Two pedal arms of a home stepper swing on one fixed shaft, which crosses the machine's upright post. Distances are from the post's middle.

- Post: steel tube, 60 mm across, 2.5 mm wall, with a 24.1 mm hole through both walls. The shaft must not turn or shift in it.
- Arms: plastic bushes with a 24.25 mm bore run on the shaft from 40 to 119 mm on each side.
- Arm retention: at each end an M8 × 20 screw clamps a washer, 32 mm across and 2 mm thick. Its inner face must lie at 119.5 mm.
- Worst load on each side: 3.7 kN rearward and 1.2 kN down at 63 mm, with 0.76 kN inward 47 mm below the shaft, and 1 kN down at 106 mm.
- The frame is powder coated, about 0.07 mm thick, once the shaft is in.
- 50,000 a year.

The holes and bushes call for a 24 mm shaft, which is a stock size of bright bar. One bar runs right through the post, 239 mm long, so the loads of both arms meet in solid steel and both sides are in line.

Bending is worst at the post's face, 30 mm from the middle. There the moments are 122 N m rearward and, with the inward pull, 152 N m downward, together 195 N m. On 1,357 mm³ that gives 144 MPa, about 60% of the yield of S235. This steel also welds well, and the bar is welded into both post walls.

The bar is sawn, faced, drilled and tapped M8 at both ends. The screw enters 18 mm past its washer, so the thread is 22 mm deep and the drilled hole 28 mm, which leaves the tap room. Chamfers of 0.5 mm lead the bushes on. The running lengths are masked from the powder, which would take 0.14 mm of the 0.25 mm play.

The model, in FreeCAD:

```python
"""Axle."""

from math import radians, tan

import FreeCAD as App
import Part
from FreeCAD import Vector

BAR_D = 24
AXLE_TAP, AXLE_DRILL = 22, 28  # M8
SLEEVE_X = 44
SLEEVE_L = 71
FLANGE = 2
END_PLAY = 0.5
AXLE_X = SLEEVE_X + SLEEVE_L + 2 * FLANGE + END_PLAY
POINT = tan(radians(31))  # a drill's point, per mm of radius

r, end = BAR_D / 2, AXLE_X
half = [
    (0, end - AXLE_DRILL - 3.4 * POINT),
    (3.4, end - AXLE_DRILL),
    (3.4, end - AXLE_TAP),
    (4, end - AXLE_TAP),
    (4, end),
    (r - 0.5, end),
    (r, end - 0.5),
]

outline = half + [(x, -z) for x, z in reversed(half)]
points = [Vector(x, 0, z) for x, z in outline]
profile = Part.Face(Part.makePolygon(points + points[:1]))

result = profile.revolve(Vector(0, 0, 0), Vector(0, 0, 1), 360)
Part.show(result)
```
